We need a lid for the ballast pockets of a pool cleaning robot. Each pocket stands in a clear polycarbonate tray and holds a steel weight of 0.12 kg, which must stay dry and must not rattle.

Measured from the pocket's centre at its rim, the mouth is round with a radius of 15.3 mm. On the outward side it is cut off 11.6 mm from the centre by a shallow arc of 139 mm radius. The wall round the mouth is 1.8 mm thick. The weight's top lies 1.5 mm below the rim. The weight stands clear of the pocket's wall by 0.3 mm at its foot and 0.6 mm at its top. The filter frame lies 5 mm above the rim.

The tray gets turned over and set down hard: allow for 50 g. The water is chlorinated, up to 30 °C. The pocket is never opened again. There are four to a robot, so 200,000 a year.

The pocket stays shut for life and must keep water out, so the cap is welded on. That settles the material: polycarbonate, like the tray. It is injection moulded, parted under its flange and fed in the middle.

The flange is 1.5 mm thick and follows the pocket's outline. It reaches 17 mm from the centre, so it covers nearly the whole rim.

Flat on flat can't be relied on to weld watertight by ultrasound, so the flange has a pointed ridge underneath to melt, 0.5 mm high and 60° at the tip. It runs unbroken round the mouth, 0.8 mm outside its edge. Only the ridge's foot, 0.6 mm wide and 99 mm long, can be counted on as weld. At 50 g the weight pushes with 0.12 x 9.81 x 50 = 59 N. On these 59 mm² that is 1.0 MPa, which is little for polycarbonate with its strength of about 60 MPa.

Below the flange a ring reaches 1.2 mm down, which leaves 0.3 mm over the weight. If it reached just to the weight's top, a weight 0.1 mm too tall would hold the flange off the rim and spoil the weld, and one 0.1 mm too short would rattle. The ring has about 0.1 mm of gap in the mouth, so it also centres the cap for welding. It is hollow inside, which keeps its wall near 1.6 mm, close to the flange, and avoids a sink mark. The outline has one flattened side, so the cap goes in only one way.

The ring alone wouldn't keep the weight from rattling, and sideways the weight has 0.3 to 0.6 mm of play. So a self-adhesive disc of soft closed-cell polyethylene foam, 19 mm across and 2 mm thick, is stuck into the ring's hollow, where the weight squeezes it to 1.5 mm. Squeezed by a quarter, such foam presses with about 0.04 MPa. On its 284 mm² that is 11 N, against the weight's own 1.2 N. Over the years the foam may lose half of its push. With a friction of 0.3 at the weight's top and foot, the rest still holds it sideways with 2 x 0.3 x 5.5 = 3.3 N.

Before welding, the foam and the ridge lift the flange only 0.5 mm, so the ring still stands 0.7 mm deep in the mouth and centres the cap.

The part in build123d (millimetres):

```python
"""Pocket cap."""

import math
from build123d import *

DRAFT = 0.6
TRAY_WALL = 2.5
FLOOR = 10.5
FLOOR_R = 141.5
POCKET_X, POCKET_Y, POCKET_D, POCKET_TOP = 45, 119.5, 30, 43
WEIGHT_H = 28.5
RING_GAP = 0.3  # from the ring to the weight's top
RIDGE_H = 0.5


def drafted(sketch, length, draft=DRAFT, mode=Mode.ADD):
    """Adds a sketch extruded by length along its normal, narrowing by the draft."""
    face = sketch.face()
    way = face.normal_at() * math.copysign(1, length)
    prism = Solid.extrude(face, way * abs(length))
    sides = [f for f in prism.faces() if abs(f.normal_at().dot(way)) < 0.5]
    add(prism.draft(sides, Plane(face.center(), z_dir=way), draft), mode=mode)


def pocket_plan(inset, z):
    """A weight's pocket is round, with a flat where the tray's wall cuts it; the origin is its middle and +x points outward."""
    with BuildSketch(Plane.XY.offset(z)) as plan:
        Circle(POCKET_D / 2 - inset)
        with Locations((-math.hypot(POCKET_X, POCKET_Y), 0)):
            Circle(FLOOR_R - TRAY_WALL - inset, mode=Mode.INTERSECT)
    return plan.sketch


def point(place, *local):
    return [round(v, 3) for v in (place * Pos(*local or (0, 0, 0))).position]


def way(place, *local):
    return [round(b - a, 3) for a, b in zip(point(place), point(place, *local))]


with BuildPart() as ridge:  # it melts in welding; its tip has 60 degrees and runs 0.8 outside the mouth's edge
    drafted(pocket_plan(-1.4, 0), -RIDGE_H, draft=30)
    drafted(pocket_plan(-0.8, 0), -RIDGE_H, draft=-30, mode=Mode.SUBTRACT)

with BuildPart() as cap:
    extrude(pocket_plan(-2, 0), 1.5)
    add(ridge.part)
    drafted(pocket_plan(-0.2, 0), FLOOR + TRAY_WALL + WEIGHT_H + RING_GAP - POCKET_TOP, draft=2)
    # the hollow takes a foam disc, 19 across and 2 thick, which holds the weight
    drafted(pocket_plan(1.4, 0), FLOOR + TRAY_WALL + WEIGHT_H + RING_GAP - POCKET_TOP, draft=-1, mode=Mode.SUBTRACT)

result = cap.part
```
